- One of two lengthwise beams under the seat of an indoor vehicle, just below its plastic deck.
- It slopes 5 degrees down to the rear and rests on two upright 30 mm square tubes. Datum: the front upright's centre, measured along the beam; the rear one is at 412 mm.
- Steel bosses stand on it and pass through the deck: the seat's at 17 and 297 mm, the rear frame's at 383 and 441 mm. Each has a spigot 15.8 mm across and 12 mm long.
- Load: half of a 136 kg rider, 667 N. When he leans back, all of it may come on the boss at 297 mm.
- Needed: 120 a year.

A beam on two posts with four point loads suits plain square tube. I use 30 mm, as wide as the posts, with a 2.5 mm wall in S355, sawn square at both ends.

The worst case is 667 N at 297 mm on a 412 mm span: 55 N·m. Even if the boss hole is counted as empty, that gives about 40 MPa, so the wall is ample.

Four 16 mm holes in the upper wall take the bosses' spigots. They place each boss for welding without a fixture of its own, and the lower wall stays whole.

The beam is 474 mm long. It starts 17 mm ahead of the front post's centre, just past that post's face, and runs on behind the rear post to carry the last boss, with 8 mm of wall left beyond its hole.

The model, in CadQuery:

```python
"""Seat beam. Its origin is the middle of its front end, 17 mm ahead of the front post's centre; x runs to the rear, z up toward the deck."""

import cadquery as cq

HEAVY = (30, 2.5, 4)
TUBE = HEAVY[0]
BEAM_V, BEAM_L = 16, 474  # along the deck; each V counts from 33 mm ahead of the front post's centre
SEAT_BOLTS_V, HOOP_BOLTS_V = (50, 330), (416, 474)
BOSS_SPIGOT_D = 16


def sawn(section, length):
    """A square tube of the cut list, along x from 0."""
    size, wall, r = section
    bore = size - 2 * wall
    outside = cq.Workplane("YZ").rect(size, size).extrude(length).edges("|X").fillet(r)
    inside = cq.Workplane("YZ").rect(bore, bore).extrude(length).edges("|X").fillet(r - wall)
    return outside.cut(inside)


spigot_holes = (
    cq.Workplane("XY")
    .pushPoints([(v - BEAM_V, 0) for v in SEAT_BOLTS_V + HOOP_BOLTS_V])
    .circle(BOSS_SPIGOT_D / 2)
    .extrude(TUBE)
)

result = sawn(HEAVY, BEAM_L).cut(spigot_holes)
```
